Between the aluminium side cheek of a tilting sensor head and the bearing that carries it there is a 4 mm gap on the shaft. Fill it, so that one M6 screw at the shaft's end can clamp the cheek and preload the bearing through your part. Expect about 9 kN.

The shaft is 20 mm in diameter. The cheek is keyed to it: a keyway 6 mm wide runs out through the cheek's face, up to 12.8 mm from the axis, and the key itself ends 0.2 mm short of the gap. The bearing's inner race has a face from 20 to 27 mm in diameter, and its outer race starts at 27.5 mm and stands still. Half of the gap lies inside a fixed housing bore of 34 mm. The part turns with the shaft, slowly and through less than a quarter turn. It lies in a dry place, just outside a sealed bearing. The robot needs a single piece, and we make one robot a year.

All the preload passes through this ring, so length and stiffness matter most. It is turned from C45 bar, exactly 4 mm long, with both faces parallel so that the inner race is not tilted.

The outside diameter is 26 mm. That stays on the inner race and clear of the fixed outer one, and it leaves 4 mm to the housing bore. The bore is 20.1 mm: it slides on easily, and it need not centre anything.

With 0.5 mm chamfers the flat faces run from 21.1 to 25 mm in diameter, 141 mm². The cheek's keyway takes 12 mm² of that on its side. At 9 kN the pressure on the other 129 mm² is 70 MPa, which the aluminium cheek stands without being dented.

The part in OpenSCAD (millimetres):

```openscad
// Tilt spacer.

$fn = 96;

LEAD_IN = 0.5;
TILT_SHAFT_D = 20;
TILT_SPACER = [[-2, 26], [2, 0]];

z0 = TILT_SPACER[0][0];
z1 = TILT_SPACER[1][0];
outer = TILT_SPACER[0][1] / 2;
bore = (TILT_SHAFT_D + 0.1) / 2;

// Corners that stand out are chamfered.
module half_section(outer, inner, chamfer = LEAD_IN) {
    polygon([
        [outer - chamfer, z0],
        [outer, z0 + chamfer],
        [outer, z1 - chamfer],
        [outer - chamfer, z1],
        [inner + chamfer, z1],
        [inner, z1 - chamfer],
        [inner, z0 + chamfer],
        [inner + chamfer, z0]
    ]);
}

rotate_extrude()
    half_section(outer, bore);
```
